A prosthetic thumb swings across the palm on a 4.97 mm shaft, and this wheel turns that shaft with up to 0.55 N m, driven by a worm that must also let the wearer push the thumb by hand. The hardened worm has four right-hand starts, 8.1 mm pitch diameter, module 0.7 and 20° pressure angle, crosses the shaft at right angles 10.12 mm away, and must turn 3.75 times for each turn of the wheel. From the plane of the worm's axis, the thumb's bracket ends 6.3 mm below, a bush's flange lies 2.7 mm above, a 2 mm cross pin, 10 mm long, passes through the shaft 4.3 mm below, and the shaft floats by up to 0.5 mm along its length; the drive is greased, and 150 are made a year.

Four starts at 3.75:1 mean 15 teeth. They are helical at 20.2°, the worm's lead angle, and hobbed in phosphor bronze, which runs well on hardened steel.

The teeth are straight across, with no throat, because the wheel moves along its axis with the shaft's float. A throated wheel would bind. The load allows it: the motor puts 0.55/0.0056 = 98 N on the pitch circle. A push on the thumb must overcome friction too. With a coefficient of 0.1, a friction angle of 6.1° on these flanks, the worm gives way against the motor's full torque at tan(20.2° + 6.1°)/tan(20.2° - 6.1°) = 2 times that, some 190 N, and the gearhead, which passes on only some 70% either way, raises it to 190/0.7² = 390 N. Even 400 N at the tip of one tooth, 1.4 mm above a root 1.4 mm thick, bend it with 6 x 400 x 1.4/(4.4 x 1.4²) = 390 MPa, which hard-drawn phosphor bronze bears. The teeth touch the worm only at a point until the bronze has bedded in, which adds some backlash.

- The teeth are 4.4 mm wide, which leaves 0.5 mm to the bush above.
- They are shifted outward by half a module, to 13 mm across the tips. That thickens their roots and leaves 2.6 mm of bronze above the 5 mm bore.
- The hub fills the space down to the bracket and holds the cross pin clear of the teeth. At 10 mm it is just smaller than the tooth roots, 10.1 mm, so the hob runs out over it, and the pin ends flush.

CAD program (CadQuery, mm):

```python
"""Swivel wheel. It has no throat, for it floats with the swivel's end play; its worm gives way before the teeth are hard pressed.

The origin is on the shaft's axis, level with the worm's axis; z points down, toward the thumb's bracket."""

import math
import cadquery as cq

THUMB_Z = 48
PIN_D = 2
MODULE = 0.7
TEETH = 15
PRESSURE = 20
SHIFT = 0.5
ADDENDUM = 0.8
HOBBED = 1.25
BACKLASH = 0.03
WORM_D = 8.1
STARTS = {"Worm": 1, "Swivel worm": 4}  # one start locks itself, four can be turned back by hand
LEAD_IN = 0.3
HUB_TOP = -6.8
SWIVEL_BUSH = (5, 7, 5, 11, 1)
SWIVEL_HUB = 10
SWIVEL_WHEEL_W = 4.4
SWIVEL_WORM_Z = 47.5
SWIVEL_PINS = (37.9, 43.2)


def across(d, y, z, half=30):
    return cq.Workplane("YZ").moveTo(y, z).circle(d / 2).extrude(half, both=True)


def turned(profile):
    """A profile of (radius, z), turned about z."""
    return cq.Workplane("XZ").polyline(profile).close().revolve(360, (0, 0, 0), (0, 1, 0))


def bore(d, start, end):
    """A hole along z with a lead-in at each end."""
    return turned([(0, start), (d / 2 + LEAD_IN, start), (d / 2, start + LEAD_IN), (d / 2, end - LEAD_IN), (d / 2 + LEAD_IN, end), (0, end)])


def polar(r, angle):
    return r * math.cos(math.radians(angle)), r * math.sin(math.radians(angle))


def lead_angle(starts):
    return math.asin(starts * MODULE / WORM_D)


def wheel_radius(starts):
    return TEETH * MODULE / math.cos(lead_angle(starts)) / 2


def wheel_tip(starts):
    return wheel_radius(starts) + (SHIFT + ADDENDUM) * MODULE


def helical_teeth(starts, width):
    """Right-handed helical involute teeth, to suit the worm's lead."""
    pitch, pressure = wheel_radius(starts), math.atan(math.tan(math.radians(PRESSURE)) / math.cos(lead_angle(starts)))
    base, tip, root = pitch * math.cos(pressure), wheel_tip(starts), pitch + (SHIFT - HOBBED) * MODULE
    involute = lambda a: math.tan(a) - a
    thick = (math.pi / 2 + 2 * SHIFT * math.tan(math.radians(PRESSURE))) / TEETH - BACKLASH / 2 / pitch
    half = lambda r: math.degrees(thick + involute(pressure) - involute(math.acos(min(base / r, 1))))
    twist = math.degrees(width * math.tan(lead_angle(starts)) / pitch)
    at = lambda tooth, r, side: polar(r, 360 * tooth / TEETH - twist / 2 + side * half(r))
    radii = (root, (root + pitch) / 2, pitch, (pitch + tip) / 2, tip)
    profile = cq.Workplane("XY", origin=(0, 0, -width / 2)).moveTo(*at(0, root, -1))
    for k in range(TEETH):
        if k:
            profile = profile.lineTo(*at(k, root, -1))
        profile = (
            profile.spline([at(k, r, -1) for r in radii[1:]], includeCurrent=True)
            .lineTo(*at(k, tip, 1))
            .spline([at(k, r, 1) for r in radii[-2::-1]], includeCurrent=True)
        )
    return profile.close().twistExtrude(width, twist)


SWIVEL_HUB_END = SWIVEL_WORM_Z - THUMB_Z - HUB_TOP

hub = (
    cq.Workplane("XY", origin=(0, 0, SWIVEL_WHEEL_W / 2))
    .circle(SWIVEL_HUB / 2)
    .extrude(SWIVEL_HUB_END - SWIVEL_WHEEL_W / 2)
)

result = (
    helical_teeth(STARTS["Swivel worm"], SWIVEL_WHEEL_W)
    .union(hub)
    .cut(bore(SWIVEL_BUSH[0], -SWIVEL_WHEEL_W / 2, SWIVEL_HUB_END))
    .cut(across(PIN_D, 0, SWIVEL_WORM_Z - SWIVEL_PINS[1]))
)
```
